On an endlessly turning grapple, two oil lines pass from the fixed upper part to the turning body through a rotary union. This is its inner half, which turns with the body.
- Datum: slew axis, top of the body's plate z = 0.
- The plate is 25 mm thick, with a 76 mm bore and four M8 threads on a 94 mm circle.
- Two G1/2 tees screw in from below, 34 mm apart. A spanner must reach them.
- Housing: 70 mm bore, z = 78 to 156, with oil grooves centred at z = 100 and 134 and seals at z = 85, 117 and 149. A 2 mm thrust washer lies at each end. The housing must not lift off.
- A fixed deck with an 82 mm hole lies at z = 47 to 66.5. A V-ring for a 78 mm neck runs on top of it.
- Nothing may stand above z = 165.5.
- 24 MPa, up to 90 L/min, water and grit outside. 300 a year.

All the working faces are round about one axis, so the spool is turned from C45 and then drilled. The 69.9 mm journal is ground and hard chromed for the seals.

A 108 mm foot, 12 mm thick, takes four M8 screws. The pilot below it goes right through the plate, so the G1/2 ports end flush with its underside and a spanner reaches the tees.

Two 19 mm ways rise side by side, and each meets its oil groove through a 12 mm cross hole. At 90 L/min the oil runs at 5.3 m/s in a way. The thinnest wall outside it is 7.5 mm, about 46 MPa at full pressure.

Round each cross hole the journal is waisted to 68 mm with sloping ends, so the seals slide over without touching the hole's edge during assembly. The 78 mm neck carries the V-ring, and its shoulder the lower thrust washer. A circlip groove near the top keeps the housing down. The spool ends at z = 165.

The part in build123d (millimetres):

```python
"""Union spool."""

import math
from collections import namedtuple
from build123d import *

Thread = namedtuple("Thread", "d pitch drill")
G38, G12 = Thread(16.662, 1.337, 15), Thread(20.955, 1.814, 19)  # ISO 228 G3/8 and G1/2 ports
M8_CLEAR = 9
PORT_THREAD_L = {G38: 14.5, G12: 17}
LEAD_IN = 1
TOP_Z = 130
TOP_T = 25
SPOOL_D, SPOOL_PLAY, SPOOL_NECK_D = 70, 0.1, 78
SPOOL_FOOT_D, SPOOL_FOOT_T, SPOOL_PILOT_D = 108, 12, 76
SPOOL_PILOT_L = TOP_T  # right through the top plate, so that a spanner reaches the tees
SPOOL_SCREW_CIRCLE, SPOOL_SCREWS = 94, 4
SPOOL_WAY, SPOOL_CROSS_D = 17, 12
SPOOL_WAIST_D, SPOOL_WAIST_L, SPOOL_RAMP = 68, 14, 3  # the seals slide over the cross holes without touching their edges
UNION_Z = 233
UNION_H = 78
UNION_LEVELS = (22, 56)
THRUST_T = 2
THRUST_PLAY = 0.3
CIRCLIP_GROOVE_D = 67
CIRCLIP_GROOVE_W = 2.65
SPOOL_CROWN = 4
SPOOL_Z = TOP_Z + TOP_T
CIRCLIP_Z = UNION_Z + UNION_H + THRUST_T + THRUST_PLAY


def polar(radius, angle, centre=(0, 0)):
    return (centre[0] + radius * math.cos(math.radians(angle)), centre[1] + radius * math.sin(math.radians(angle)))


def bolt_circle(diameter, count, start):
    return [polar(diameter / 2, start + k * 360 / count) for k in range(count)]


def outline(*corners):
    """A face through corners (x, y), or (x, y, radius) where the corner is rounded."""
    points, ends, edges = [Vector(c[0], c[1]) for c in corners], [], []
    for k, corner in enumerate(corners):
        here = points[k]
        if len(corner) == 2:
            ends.append((here, None, here))
            continue
        back, ahead = (points[k - 1] - here).normalized(), (points[(k + 1) % len(points)] - here).normalized()
        half = math.radians(back.get_angle(ahead)) / 2
        leg, rise = corner[2] / math.tan(half), corner[2] / math.sin(half) - corner[2]
        ends.append((here + back * leg, here + (back + ahead).normalized() * rise, here + ahead * leg))
    for k, (start, middle, end) in enumerate(ends):
        if (start - ends[k - 1][2]).length > 1e-4:
            edges.append(Edge.make_line(ends[k - 1][2], start))
        if middle is not None:
            edges.append(Edge.make_three_point_arc(start, middle, end))
    return Face(Wire(edges))


def section(*points):
    """Half the section of a round piece, as (diameter, z)."""
    return Plane.XZ * outline(*[(d / 2, z) for d, z in points])


def tube_section(outer, inner, z0, z1, outer_lead=0, inner_lead=0):
    """Half the section of a ring, with lead-in chamfers at both ends."""
    points = [(outer - 2 * outer_lead, z0), (outer, z0 + outer_lead), (outer, z1 - outer_lead), (outer - 2 * outer_lead, z1),
              (inner + 2 * inner_lead, z1), (inner, z1 - inner_lead), (inner, z0 + inner_lead), (inner + 2 * inner_lead, z0)]
    return section(*dict.fromkeys(points))


Drilling = namedtuple("Drilling", "at along d depth thread thread_depth", defaults=(None, 0))


def tapped(at, along, thread, thread_depth, depth):
    return Drilling(at, along, thread.drill, depth, thread, thread_depth)


def drill(holes):
    """Cuts drilled and tapped holes, with the drill's point, out of the piece being built."""
    for hole in holes:
        point = hole.d / 2 / math.tan(math.radians(59))
        mouth = [(hole.thread.d, -1), (hole.thread.d, hole.thread_depth), (hole.d, hole.thread_depth)] if hole.thread else [(hole.d, -1)]
        cutter = Solid.revolve(section((0, -1), *mouth, (hole.d, hole.depth), (0, hole.depth + point)), 360, Axis.Z)
        add(Plane(hole.at, z_dir=hole.along) * cutter, mode=Mode.SUBTRACT)


SPOOL_SCREWS_AT = bolt_circle(SPOOL_SCREW_CIRCLE, SPOOL_SCREWS, 45)
SPOOL_SHOULDER, SPOOL_GROOVE = UNION_Z - THRUST_T - SPOOL_Z, CIRCLIP_Z - SPOOL_Z
SPOOL_TOP = SPOOL_GROOVE + CIRCLIP_GROOVE_W + SPOOL_CROWN
SPOOL_JOURNAL = SPOOL_D - SPOOL_PLAY
SPOOL_UPPER = [(SPOOL_JOURNAL - 2, SPOOL_TOP), (SPOOL_JOURNAL, SPOOL_TOP - 2.5), (SPOOL_JOURNAL, SPOOL_SHOULDER), (SPOOL_NECK_D, SPOOL_SHOULDER),
               (SPOOL_NECK_D, SPOOL_FOOT_T), (SPOOL_FOOT_D, SPOOL_FOOT_T)]
SPOOL_LOWER = [(SPOOL_PILOT_D - SPOOL_PLAY - 2 * LEAD_IN, -SPOOL_PILOT_L), (SPOOL_PILOT_D - SPOOL_PLAY, LEAD_IN - SPOOL_PILOT_L), (SPOOL_PILOT_D - SPOOL_PLAY, 0), (SPOOL_FOOT_D, 0)]
SPOOL_LEVELS = [UNION_Z + level - SPOOL_Z for level in UNION_LEVELS]
SPOOL_WAISTS = [[(SPOOL_JOURNAL, level + SPOOL_WAIST_L / 2 + SPOOL_RAMP), (SPOOL_WAIST_D, level + SPOOL_WAIST_L / 2),
                 (SPOOL_WAIST_D, level - SPOOL_WAIST_L / 2), (SPOOL_JOURNAL, level - SPOOL_WAIST_L / 2 - SPOOL_RAMP)] for level in SPOOL_LEVELS]
SPOOL_HOLES = [
    *[tapped((0, side * SPOOL_WAY, -SPOOL_PILOT_L), (0, 0, 1), G12, PORT_THREAD_L[G12], SPOOL_PILOT_L + level + 3) for side, level in zip((-1, 1), SPOOL_LEVELS)],
    *[Drilling((0, side * SPOOL_JOURNAL / 2, level), (0, -side, 0), SPOOL_CROSS_D, SPOOL_JOURNAL / 2 - SPOOL_WAY) for side, level in zip((-1, 1), SPOOL_LEVELS)],
    *[Drilling((*at, 0), (0, 0, 1), M8_CLEAR, SPOOL_FOOT_T + 1) for at in SPOOL_SCREWS_AT],
]

with BuildPart() as spool:
    revolve(section((0, SPOOL_TOP), *SPOOL_UPPER, *SPOOL_LOWER[::-1], (0, -SPOOL_PILOT_L)), Axis.Z)
    revolve(tube_section(SPOOL_NECK_D, CIRCLIP_GROOVE_D, SPOOL_GROOVE, SPOOL_GROOVE + CIRCLIP_GROOVE_W), Axis.Z, mode=Mode.SUBTRACT)
    for waist in SPOOL_WAISTS:
        revolve(section((SPOOL_NECK_D, waist[0][1]), *waist, (SPOOL_NECK_D, waist[-1][1])), Axis.Z, mode=Mode.SUBTRACT)
    drill(SPOOL_HOLES)

result = spool.part
```
